Design the fixed base of a palletizing robot; 300 a year. Datum: z = 0 on the swivel axis, at the stand's milled seats. These are sunk 3 mm into its top, 72 mm across at the screws and 52 mm at the dowels.

- Stand: eight M20 at (±335, ±250) and (±250, ±335); two 16 mm dowels at (±358, 150).
- Swivel reducer: its fixed output, 340 across, sits on z = 120, with 18 M16 on a 290 circle screwed from below. Its case, 440 across, turns above.
- Turning skirt: 660 across, from z = 207 up. Its stop dog sweeps 380 mm from the axis, from z = 205 up.
- Cable tube: 95 mm, on the axis, with a 124 mm flange and four M6 on a 110 circle under the floor at z = 90.
- Stop: a 45 mm pin along x at y = 372, z = 160. Lugs 348 apart at that height take 100 kN along it. The dog pushes a slide along the pin; it is 72 mm wide, has its foot at z = 110 and must be kept upright.
- Rear, y = −440: two covers side by side, 400 × 184 together, centred at z = 101. Plugs and battery board need separate rooms 80 deep, and cables a way to the underside. The board's leads pass to the plugs through a 30 mm bush.
- Floor: it closes the reducer's grease room, and needs an M10 grease outlet and an M6 earth thread from below.
- Rim: at +x a 10 mm gauge key drops in to set the swivel's zero.

The arm tilts it with 13 kN m, twice that in a hard stop. The hall is dusty.

The base joins a round reducer seat, a square bolt pattern, two stop lugs and a connector box, all under reversing load. One ductile iron sand casting does that without welds, and 300 a year justifies the pattern.

A drum 660 mm across with an 18 mm wall carries the tilting moment down to a 44 mm sole. The reducer's floor is 30 mm thick, between z = 90 and 120. Under it a ring and seven radial ribs, 16 mm thick, lead the load to the drum; the rear bay has no rib, so the cables can pass there.

Only small pads under the sole are machined, 6 mm proud at bolts and dowels, so the casting can't rock on its skin. The stop lugs share a web and are cast into drum and sole. The web keeps the slide upright, so the slide passes only 1 mm above it, and 2 mm from the drum. A sand casting of this size can be out by more than 1 mm, and between bare skins the slide could jam. So the web is cast with 3 mm of stock and milled to z = 109, and the same cutter takes the drum beside it back to y = 334: 0.3 mm on a true casting, more on a proud one.

A 12 mm partition parts the battery room from the plugs, and both mouths have rebates for foam seals. Four M20 threads in the sole take eye bolts.

The part in build123d (millimetres):

```python
"""Base."""

import functools
import math
from collections import namedtuple
from build123d import *

DRAFT, STOCK, BLEND = 1.5, 3, 10  # castings
EDGE_R = 3
RIM_BREAK = 1
SEAT_PLAY = 0.05
FOAM_W = 8
REBATE = 4
NOTCH_W = 10
SOLE_W, SOLE_CUT, SOLE_T, PAD_T, PAD_D = 385, 280, 50, 6, 64
BOLT_AT, LIFT_AT = (335, 250), 300  # foot bolts; threads for four M20 eye bolts, open to both sides
DOWEL_AT, DOWEL_D, DOWEL_PAD = (358, 150), 16, 44
DRUM_R, BASE_H, BASE_WALL = 330, 200, 18
FLOOR_Z, CARRIER_Z = 90, 120
RIB_T, RIB_RING, RIB_Z, RIB_TURNS = 16, 180, (48, 14), range(-45, 226, 45)  # under the floor: ring and ribs, with their lower edge at ring and wall
BOX_W, BOX_Y, BOX_H, BOX_WALL = 410, 440, 196, 22
MOUTH_H, BOX_DEPTH, PARTITION, LEAD_HOLE_AT, LEAD_HOLE_D = BOX_H - 2 * BOX_WALL - 4, 88, 12, (36, 56), 30  # a partition parts the cells' room from the plugs'; the hole in it, up and inward from the panel's middle
DUCT_AT = (-72, 62)
DUCT_SIZE = (204, 44)
PANEL_W = 400
PANEL_H = 184
PANEL_Z = 101
LID_SEAM, LID_GAP, PANEL_EDGE = 68, 1, (15, 9)  # x of the seam between connector panel and battery lid; their screws from the edges
EARTH_AT, DRAIN_AT = (-75, 75), (0, -85)  # under the floor, seen from below
STOP_Y = 372
STOP_Z = 160
STOP_PIN_D = 45
STOP_OVERRUN = 7
DOG_W = 40
SLIDE_T = 30
SLIDE_FOOT = 50
CRUSH_D = 70
CRUSH_L = 116
CRUSH_TAPER = (1.5, 12)
STOP_TRAVEL = (DOG_W + SLIDE_T) / 2 + STOP_OVERRUN  # each way from the middle
STOP_LUG_X, STOP_LUG_Y, STOP_WEB_Z = 214, (235, 430), STOP_Z - SLIDE_FOOT - 1  # the web between the lugs keeps the slide upright
STOP_POCKET = [(148, 411, 14), (-148, 411, 14), (-148, 316, 14), (0, 354, 340), (148, 316, 14)]  # under the web
STOP_BED = [(156, 450, 16), (-156, 450, 16), (-156, 334, 16), (156, 334, 16)]  # milled into web and drum, so the slide runs clear of cast skin
SWIVEL_CARRIER = 340
SWIVEL_CARRIER_PCD = 290
TUBE_D = 95
TUBE_PCD = 110
Hub = namedtuple("Hub", "x y r")
PITCHES = {3: 0.5, 4: 0.7, 5: 0.8, 6: 1, 8: 1.25, 10: 1.5, 12: 1.75, 16: 2, 20: 2.5}
POINT = math.tan(math.radians(31))  # a drill's cone, per radius


def polar(r, angle, centre=(0, 0)):
    return (centre[0] + r * math.cos(math.radians(angle)), centre[1] + r * math.sin(math.radians(angle)))


def circle(pcd, count, start=0, centre=(0, 0)):
    return [polar(pcd / 2, start + 360 * k / count, centre) for k in range(count)]


def corners(w, h, centre=(0, 0)):
    return [(centre[0] + i * w / 2, centre[1] + j * h / 2) for i, j in ((1, 1), (-1, 1), (-1, -1), (1, -1))]


def up(z, x=0, y=0):
    return Plane((x, y, z), (1, 0, 0), (0, 0, 1))


def down(z, x=0, y=0):
    return Plane((x, y, z), (1, 0, 0), (0, 0, -1))


def bends(stations):
    """The arcs of an outline: centre, radius (negative in a hollow), the heading into it and its turn."""
    size = [s.r if isinstance(s, Hub) else 0 for s in stations]
    heading = []
    for k, (a, b) in enumerate(zip(stations, stations[1:] + stations[:1])):
        heading.append(math.atan2(b[1] - a[1], b[0] - a[0]) + math.asin((size[k] - size[(k + 1) % len(size)]) / math.dist(a[:2], b[:2])))
    arcs = []
    for k, (x, y, r) in enumerate(stations):
        into, turn = heading[k - 1], (heading[k] - heading[k - 1]) % math.tau
        turn -= math.tau * (size[k] < 0)
        if not size[k]:
            turn -= math.tau * (turn > math.pi)
            back, r = r * math.tan(abs(turn) / 2), math.copysign(r, turn)
            x, y = x - back * math.cos(into) - r * math.sin(into), y - back * math.sin(into) + r * math.cos(into)
        arcs.append((x, y, r, into, turn))
    return arcs


def outline(stations, inset=0, z=0):
    """A face bounded by straights and tangent arcs."""
    arcs = [[(x + (r - inset) * math.sin(into + turn * t), y - (r - inset) * math.cos(into + turn * t), z) for t in (0, 0.5, 1)] for x, y, r, into, turn in bends(stations)]
    edges = [e for a, b in zip(arcs, arcs[1:] + arcs[:1]) for e in (Edge.make_three_point_arc(*a), Edge.make_line(a[2], b[0]))]
    return Face(Wire(edges))


def sloped(z, length):
    """The plane at height z, or through the heights z at x = 0 and x = length."""
    return Plane((0, 0, z[0]), (length, 0, z[1] - z[0]), (z[0] - z[1], 0, length)) if isinstance(z, tuple) else up(z)


def slab(stations, far, near, parting, edges, length=1, draft=DRAFT):
    """A cast body: the outline, drafted both ways from the parting to its far and near face, with rounded edges."""
    faces = sloped(far, length), sloped(near, length)
    low, high = (min(far) - 15 if isinstance(far, tuple) else far), (max(near) + 15 if isinstance(near, tuple) else near)
    with BuildPart() as body:
        add(Solid.make_loft([outline(stations, abs(z - parting) * math.tan(math.radians(draft)), z).outer_wire() for z in sorted({low, parting, high})], ruled=True))
        for plane, z, keep in zip(faces, (far, near), (Keep.TOP, Keep.BOTTOM)):
            if isinstance(z, tuple):
                split(bisect_by=plane, keep=keep)
        for plane, radius in zip(faces, edges):
            if radius:
                fillet([e for e in body.edges() if all(abs(plane.to_local_coords(e @ t).Z) < 0.01 for t in (0, 0.5, 1))], radius)
    return body.part


def boss(plane, r, depth, taper=8):
    """A cast boss under a machined face of radius r."""
    return Solid.make_cone(r + depth * math.tan(math.radians(taper)), r, depth, plane.offset(-depth))


def blended(body, *others, r=BLEND):
    """Bodies cast as one, with a fillet where each meets the first."""
    for other in others:
        with BuildPart() as casting:
            add(body)
            add(other)
            fillet(casting.edges(Select.NEW), r)
        body = casting.part
    return body


def lathe(outer, inner=()):
    """A body of revolution about Z from (diameter, z) along its outside and along its bore, both with z rising."""
    inner = list(inner) or [(0, outer[0][1]), (0, outer[-1][1])]
    with BuildPart() as turned:
        with BuildSketch(Plane.XZ) as section:
            Polygon(*[(d / 2, z) for d, z in list(outer) + inner[::-1]], align=None)
        revolve(section.sketch, Axis.Z)
    return turned.part


def stepped(z, *steps, edge=0.5, bore=False):
    """(diameter, z) along steps (diameter, up to z) that start at z; outer corners are chamfered."""
    way, points = (-1 if bore else 1), []
    for k, (d, end) in enumerate(steps):
        free = [not 0 <= j < len(steps) or way * (d - steps[j][0]) > 2 * edge for j in (k - 1, k + 1)]
        points += [(d - way * 2 * edge, z), (d, z + edge)] if free[0] and edge and d else [(d, z)]
        points += [(d, end - edge), (d - way * 2 * edge, end)] if free[1] and edge and d else [(d, end)]
        if k and 0 < abs(d - steps[k - 1][0]) < 0.5:  # a relief begins with a shallow ramp
            j = len(points) - 2 - free[1]
            j, shift = (j, 1) if d < steps[k - 1][0] else (j - 1, -1)
            points[j] = (points[j][0], points[j][1] + shift)
        z = end
    return points


def ring(outside, inside, z0, z1, edge=0):
    return lathe(stepped(z0, (outside, z1), edge=edge), stepped(z0, (inside, z1), edge=edge, bore=True))


Holes = namedtuple("Holes", "name plane spots kind d depth")
Seat = namedtuple("Seat", "name plane face steps core lead in_line rim", defaults=[1, False, False])
CLEAR = {3: 3.4, 4: 4.5, 5: 5.5, 6: 6.6, 8: 9, 10: 11, 12: 13.5, 16: 17.5, 20: 22}
COUNTERBORE = {6: 11, 8: 15, 10: 18, 12: 20}
SINK = 13.5


def tap_drill(d):
    return {8: 6.8, 12: 10.2}.get(d, round(d - PITCHES[d], 1))


@functools.cache
def hole_shape(kind, d, depth):
    bore = {"tap": tap_drill, "sink": CLEAR.get, "counterbore": CLEAR.get}.get(kind, float)(d)
    end = depth + 3 * PITCHES[d] if kind == "tap" else depth
    mouth = {"drill": lambda: [(d, 0)], "tap": lambda: [(bore, -depth), (d, -depth), (d, 0)], "ream": lambda: [(d, -0.8), (d + 1.6, 0)], "sink": lambda: [(bore, (bore - SINK) / 2), (SINK, 0)],
             "mouth": lambda: [(d, -RIM_BREAK), (d + 2 * RIM_BREAK, 0)],
             "counterbore": lambda: [(bore, -d - 0.5), (COUNTERBORE[d], -d - 0.5), (COUNTERBORE[d], 0)]}[kind]()
    tip = [(0, -end - bore / 2 * POINT)] if bore <= 25 else [(0, -end)]
    return lathe(tip + [(bore, -end)] + mouth + [(mouth[-1][0], 2)], [(0, 2)])


def drilled(table):
    """The cutters for a table of holes."""
    return [hole_shape(h.kind, h.d, h.depth).moved(h.plane.location * Pos(*spot)) for h in table for spot in h.spots]


def mouths(holes, *faces):
    """The chamfers where open holes come out of these faces."""
    axes = [Axis(holes.plane.from_local_coords((*spot, 0)), holes.plane.z_dir) for spot in holes.spots]
    return [Holes(holes.name, Plane(face.intersect(axis), z_dir=face.z_dir), [(0, 0)], "mouth", holes.d, 2 * RIM_BREAK) for face in faces for axis in axes]


def seat_steps(seat):
    """Diameter, start, depth and lead-in of each step; a shallow relief has none."""
    return [(d, top, depth, seat.lead * (depth - top > 2)) for (d, depth), top in zip(seat.steps, [0] + [s[1] for s in seat.steps])]


def bored(table):
    """The cutters for a table of seats."""
    cutters = []
    for seat in table:
        if seat.steps:
            wall = [p for d, top, depth, lead in seat_steps(seat) for p in ((d + 2 * lead, -top), (d, -top - lead), (d, -depth))[not lead:]]
            cutters.append(lathe(wall[::-1] + [(wall[0][0], 1)]).moved(seat.plane.location))
        if seat.rim:
            cutters.append(lathe(*[[(2 * (seat.face + RIM_BREAK), -2 * RIM_BREAK), (2 * (seat.face + RIM_BREAK + way * 3 * RIM_BREAK), RIM_BREAK)] for way in (1, -1)]).moved(seat.plane.location))
    return cutters


def slot(x, y, length, width, z0, z1, turn=0, taper=0):
    with BuildPart() as cutter:
        with BuildSketch(up(z0, x, y)) as section:
            SlotOverall(length, width, rotation=turn)
        extrude(section.sketch, z1 - z0, taper=taper)
    return cutter.part


Notch = namedtuple("Notch", "plane depth")


def notch(face, r, angle, depth):
    """A zeroing notch in the rim of a face; its round end lies at the radius r."""
    return Notch(Plane(face.from_local_coords((*polar(r, angle), 0)), face.from_local_coords((*polar(1, angle), 0)) - face.origin, face.z_dir), depth)


def notched(n):
    return slot(15, 0, 30 + NOTCH_W, NOTCH_W, -n.depth, 4).moved(n.plane.location)


def turned_over(plane):
    return Plane(plane.origin, plane.x_dir, -plane.z_dir)


BASE_SEATS = [Seat("rim", up(BASE_H), DRUM_R, [], 2 * (DRUM_R - BASE_WALL), rim=True),
              Seat("carrier seat", up(CARRIER_Z + 5), 0, [(SWIVEL_CARRIER + SEAT_PLAY, 5), (TUBE_D, 5 + CARRIER_Z - FLOOR_Z + 1)], TUBE_D - 2 * STOCK),
              Seat("screw seat", down(FLOOR_Z), 165, [], TUBE_D - 2 * STOCK)]
BOLTS = [(i * a, j * b) for a, b in (BOLT_AT, BOLT_AT[::-1]) for i in (1, -1) for j in (1, -1)]
DOWELS, LIFTS = [(i * DOWEL_AT[0], DOWEL_AT[1]) for i in (1, -1)], corners(2 * LIFT_AT, 2 * LIFT_AT)
BOLT_SEATS = [*[Seat("sole pad", down(0, *at), PAD_D / 2, [], 0) for at in BOLTS], *[Seat("dowel pad", down(0, *at), DOWEL_PAD / 2, [], 0) for at in DOWELS],
              *[Seat("bolt seat", up(SOLE_T + 3, *at), 22, [], 0) for at in BOLTS + LIFTS]]
BASE_DOWELS = Holes("dowels", down(0), [(x, -y) for x, y in DOWELS], "ream", DOWEL_D, SOLE_T + 2)
BASE_NOTCH = notch(up(BASE_H), DRUM_R - 1, 0, 24)
STOP_AXIS = Plane((0, STOP_Y, STOP_Z), (0, 1, 0), (1, 0, 0))
STOP_GAP = STOP_TRAVEL + SLIDE_T / 2 + CRUSH_L - (STOP_Z - CRUSH_D / 2 + CRUSH_TAPER[0] - PAD_T) * math.tan(math.radians(DRAFT))  # the lugs' inner faces, at the parting
STOP_SCREW = up(BOX_H, (STOP_GAP + STOP_LUG_X) / 2, STOP_Y)
PANEL_FACE = Plane((0, -BOX_Y, PANEL_Z), (1, 0, 0), (0, -1, 0))
PANEL_SPAN, LID_SPAN = (-PANEL_W / 2, LID_SEAM - LID_GAP / 2), (LID_SEAM + LID_GAP / 2, PANEL_W / 2)
PANEL_MOUTH, LID_MOUTH = (BOX_WALL - BOX_W / 2, LID_SEAM - PARTITION / 2), (LID_SEAM + PARTITION / 2, BOX_W / 2 - BOX_WALL)
LEAD_HOLE = Plane((LID_MOUTH[0], LEAD_HOLE_AT[1] - BOX_Y, PANEL_Z + LEAD_HOLE_AT[0]), (0, 1, 0), (1, 0, 0))


def rim_screws(span, count):
    first, last = span[0] + PANEL_EDGE[0], span[1] - PANEL_EDGE[0]
    return [(first + (last - first) * k / (count - 1), side * (PANEL_H / 2 - PANEL_EDGE[1])) for k in range(count) for side in (1, -1)]


PANEL_SCREWS, LID_SCREWS = rim_screws(PANEL_SPAN, 3), rim_screws(LID_SPAN, 2)
BASE_DRAINS = Holes("drains", up(CARRIER_Z), circle(500, 4, 22.5), "drill", 9, 30)
TUBE_SCREWS, TUBE_MOUTH = circle(TUBE_PCD, 4, 45), Seat("mouth for the tube's O-ring", down(FLOOR_Z), 0, [(TUBE_D, 6)], 0)
BASE_LIFTS = Holes("eye bolts", up(SOLE_T + 3), LIFTS, "tap", 20, SOLE_T + 2)
BASE_HOLES = [Holes("cable tube and earth", down(FLOOR_Z), [*TUBE_SCREWS, EARTH_AT], "tap", 6, 13),
              Holes("grease outlet", down(FLOOR_Z), [DRAIN_AT], "tap", 10, CARRIER_Z - FLOOR_Z),
              Holes("carrier screws", up(CARRIER_Z), circle(SWIVEL_CARRIER_PCD, 18, 10), "drill", CLEAR[16], CARRIER_Z - FLOOR_Z + 1),
              Holes("foot bolts", up(SOLE_T + 3), BOLTS, "drill", CLEAR[20], SOLE_T + 4),
              BASE_LIFTS,
              *[Holes("stop pin", face.offset(STOP_LUG_X), [(0, 0)], "drill", STOP_PIN_D, STOP_LUG_X - STOP_GAP) for face in (STOP_AXIS, turned_over(STOP_AXIS))],
              Holes("stop pin's screw", STOP_SCREW, [(0, 0)], "drill", CLEAR[8], BOX_H - STOP_Z),
              Holes("stop pin's thread", STOP_SCREW.offset(STOP_Z - STOP_PIN_D / 2 + 1 - BOX_H), [(0, 0)], "tap", 8, 16), *mouths(BASE_DOWELS, up(SOLE_T)), *mouths(BASE_LIFTS, BASE_LIFTS.plane)]
BASE_PANEL_HOLES = Holes("panel and lid", PANEL_FACE, PANEL_SCREWS + LID_SCREWS, "tap", 6, 12)


def stop_cradle():
    """Two lugs and the web between them."""
    depth, middle = STOP_LUG_Y[1] - STOP_LUG_Y[0], sum(STOP_LUG_Y) / 2
    web = STOP_WEB_Z + STOCK  # as cast
    lean = (web - PAD_T) * math.tan(math.radians(DRAFT))
    with BuildPart() as cradle:
        add(slab([(*p, 14) for p in corners(2 * STOP_LUG_X, depth, (0, middle))], PAD_T, BOX_H, PAD_T, (0, 5)))
        add(slab([(*p, 14) for p in corners(2 * (STOP_GAP + lean), 2 * depth, (0, middle))], web, BOX_H + 5, web, (12, 0), draft=-DRAFT), mode=Mode.SUBTRACT)
        fillet(cradle.edges(Select.NEW), EDGE_R)
    return cradle.part


@functools.cache
def base_skin():
    sole = [(*p, 35) for p in ((SOLE_W, -SOLE_CUT), (SOLE_W, SOLE_CUT), (SOLE_CUT, SOLE_W), (-SOLE_CUT, SOLE_W), (-SOLE_W, SOLE_CUT), (-SOLE_W, -SOLE_CUT), (-SOLE_CUT, -SOLE_W), (SOLE_CUT, -SOLE_W))]
    drum = lathe([(2 * DRUM_R + 60, SOLE_T - 5), (2 * DRUM_R + 24, SOLE_T + 14), (2 * DRUM_R + 10, SOLE_T + 45), (2 * DRUM_R, BASE_H)])
    box = slab([(*p, 16) for p in corners(BOX_W, 300, (0, 100 - BOX_Y))], PAD_T, BOX_H, PAD_T, (0, 6))
    with BuildPart() as skin:
        add(blended(slab(sole, PAD_T, SOLE_T, PAD_T, (0, 10)), drum))
        add(box)
        split(bisect_by=PANEL_FACE, keep=Keep.BOTTOM)
        add([boss(s.plane, s.face, 8) for s in BOLT_SEATS])
        add(stop_cradle())
    return skin.part


@functools.cache
def base_rooms():
    inside = 2 * (DRUM_R - BASE_WALL)
    upper = lathe([(TUBE_D - 6, FLOOR_Z - 5), (TUBE_D - 6, CARRIER_Z - 4), (190, CARRIER_Z - 4), (200, CARRIER_Z + STOCK), (SWIVEL_CARRIER - 6, CARRIER_Z + STOCK), (SWIVEL_CARRIER - 6, CARRIER_Z + 5), (SWIVEL_CARRIER + 24, CARRIER_Z + 5),
                   (SWIVEL_CARRIER + 50, CARRIER_Z - 4), (inside - 20, CARRIER_Z - 4), (inside, CARRIER_Z + 6), (inside, BASE_H + STOCK + 2)])
    lower = lathe([(inside + 16, 0), (inside + 8, FLOOR_Z - 4), (inside - 12, FLOOR_Z + 6), (350, FLOOR_Z + 6), (330, FLOOR_Z), (0, FLOOR_Z)], [(0, 0)])
    with BuildPart() as ribs:
        add(ring(2 * RIB_RING + RIB_T, 2 * RIB_RING - RIB_T, RIB_Z[0], CARRIER_Z))
        for turn in RIB_TURNS:
            with BuildSketch(Plane.XZ.rotated((0, 0, turn))) as rib:
                Polygon((RIB_RING, RIB_Z[0] + 2), (DRUM_R, RIB_Z[1]), (DRUM_R, CARRIER_Z), (RIB_RING, CARRIER_Z), align=None)
            extrude(rib.sketch, RIB_T / 2, both=True)
    with BuildPart() as room:
        for left, right in (PANEL_MOUTH, LID_MOUTH):
            for lip, start, end in ((0, -2, REBATE), (FOAM_W, REBATE, 14), (0, 14, BOX_DEPTH)):
                with BuildSketch(PANEL_FACE.offset(-start)) as mouth:
                    with Locations(((left + right) / 2, 0)):
                        RectangleRounded(right - left - 2 * lip, MOUTH_H - 2 * lip, 14 - lip)
                extrude(mouth.sketch, start - end)
        add(Solid.make_cylinder(LEAD_HOLE_D / 2, PARTITION + 2, LEAD_HOLE.offset(-PARTITION - 1)))
        with BuildSketch(PANEL_FACE.offset(-80)) as duct:
            with Locations((DUCT_AT[0], DUCT_AT[1] - PANEL_Z)):
                RectangleRounded(*DUCT_SIZE, 16)
        extrude(duct.sketch, -110)
    return [upper, lower - ribs.part, room.part, slab(STOP_POCKET, 0, STOP_WEB_Z - 20, 0, (0, 10))]


with BuildPart() as base:
    add(base_skin())
    add(base_rooms(), mode=Mode.SUBTRACT)
    add([*bored([*BASE_SEATS, TUBE_MOUTH]), notched(BASE_NOTCH), slab(STOP_BED, STOP_WEB_Z, BASE_H, STOP_WEB_Z, (0, 0), draft=0)], mode=Mode.SUBTRACT)
    add(drilled([BASE_DRAINS, BASE_PANEL_HOLES, BASE_DOWELS, *BASE_HOLES]), mode=Mode.SUBTRACT)

result = base.part
```
